- Turns a piston's upward pull into the closing of two gripper jaws, both by the same amount.
- Datum: centre of the flat top face where the piston rod bears, jaws closed; y is the jaws' way, z up.
- The rod is 20 mm across and is held by an M8 screw from above, with 14 mm of thread in this part.
- Each jaw has a 10 mm hardened cross pin, at y = ±14, z = −38. The pins move only in y.
- Moving the wedge down 25 mm must open each jaw by 20 mm.
- When the jaws shut with no workpiece, the piston pulls the wedge 2 mm further up, until it meets its lid.
- It works in a slot through both jaws, 21 mm wide and 108 mm long. In the closed position it may reach down to z = −51.
- Pull 5.9 kN, push 5.3 kN, many cycles, little grease.
- 600 a year.

Two slanted slots do the job: each rises 25 mm while it runs out 20 mm, so both jaws move together and the workpiece is centred.

A plate 20 mm thick leaves 0.5 mm on each side in the jaws. Without friction each pin presses with 4.7 kN. It touches the slot's straight flank only along a line 20 mm long, where Hertz's formula gives 0.418 × √(4,700 × 210,000 / (20 × 5)) = 1,310 MPa. Tempered 42CrMo4 with a yield point of 750 MPa begins to give at about 1.67 × 750 = 1,250 MPa, and with little grease it would wear as well, so the flanks are nitrided. The shear is greatest 0.78 × 0.114 = 0.09 mm under the surface (0.114 mm is half the contact's width), well inside the nitrided 0.3 mm. The slots are 10.1 mm wide and run on 6% past the stroke at the upper end, which is 1.5 mm of the piston's way. At the lower end that would be too little when the jaws shut empty: the pins would strike the ends 0.5 mm before the piston meets its lid. There the slots run on 10%, or 2.5 mm of the piston's way, which leaves 0.5 mm to spare; 4.4 mm of steel stays below them.

The outline is 94 mm wide at the top and tapers below, parallel to the slots within a few degrees. About 10 mm of steel stays beside each slot, and at least 6 mm at its upper end and 4.4 mm at its lower end.

It is investment cast close to this shape in 42CrMo4, with 1 mm of stock. The top, both flats and the slots are milled, then the M8 thread is cut 17 mm deep. The casting is quenched and tempered before milling, and the finished wedge is nitrided 0.3 mm deep to at least 550 HV, with the thread masked.

CAD program (OpenSCAD, mm):

```openscad
// Wedge, lying flat: x is the brief's y, y is the brief's z (up), and z runs through the thickness. The brief's datum is at (0, -66, 10).

$fn = 96;
eps = 0.01;

FINE_STOCK = 1;  // machining stock on investment castings
PISTON_STROKE = 25;
JAW_STROKE = 20;
WEDGE_T = 20;
WEDGE_Z = -66;
JAW_PIN = [14, -104];

WEDGE_W = 94;
TRACK_W = 10.1;
TAP_D = 8;
TAP_PITCH = 1.25;
TAP_DEPTH = 17;

y = JAW_PIN[0];
z = JAW_PIN[1];

module rounded(r) {
    offset(r = r) offset(delta = -r) children();
}

module slot(a, b, width) {
    hull()
        for (p = [a, b])
            translate(p) circle(d = width);
}

// A blind tapped hole, down from z = 0
module tapped(d, depth, pitch) {
    core = d - pitch;
    deep = depth + 2 * pitch;
    point = core / 2 * tan(20);
    rotate_extrude()
        polygon([
            [0, eps], [d / 2, eps], [d / 2, -depth],
            [core / 2, -depth], [core / 2, -deep], [0, -deep - point]
        ]);
}

// Lies flat: its x is the jaws' way, its y the piston's.
module wedge_body() {
    top = WEDGE_Z + FINE_STOCK;
    bottom = z - 12;
    w = WEDGE_W / 2;
    intersection() {
        // lower corners
        rounded(6)
            polygon([
                [-w, top + 10], [-w, z + 16], [-24, bottom],
                [24, bottom], [w, z + 16], [w, top + 10]
            ]);
        // upper corners
        rounded(3)
            translate([-w, bottom - 10])
                square([WEDGE_W, top - bottom + 10]);
    }
}

module wedge() {
    difference() {
        linear_extrude(WEDGE_T)
            difference() {
                wedge_body();

                // machined upper edge
                translate([-49, WEDGE_Z]) square([98, FINE_STOCK + 1]);

                // the lower ends leave room for the piston's last 2 mm, when the jaws shut empty
                for (s = [1, -1])
                    slot([s * (y - 0.1 * JAW_STROKE), z - 0.1 * PISTON_STROKE],
                         [s * (y + 1.06 * JAW_STROKE), z + 1.06 * PISTON_STROKE],
                         TRACK_W);
            }

        // masked when the wedge is nitrided
        translate([0, WEDGE_Z, WEDGE_T / 2])
            rotate([-90, 0, 0])
                tapped(TAP_D, TAP_DEPTH, TAP_PITCH);
    }
}

wedge();
```
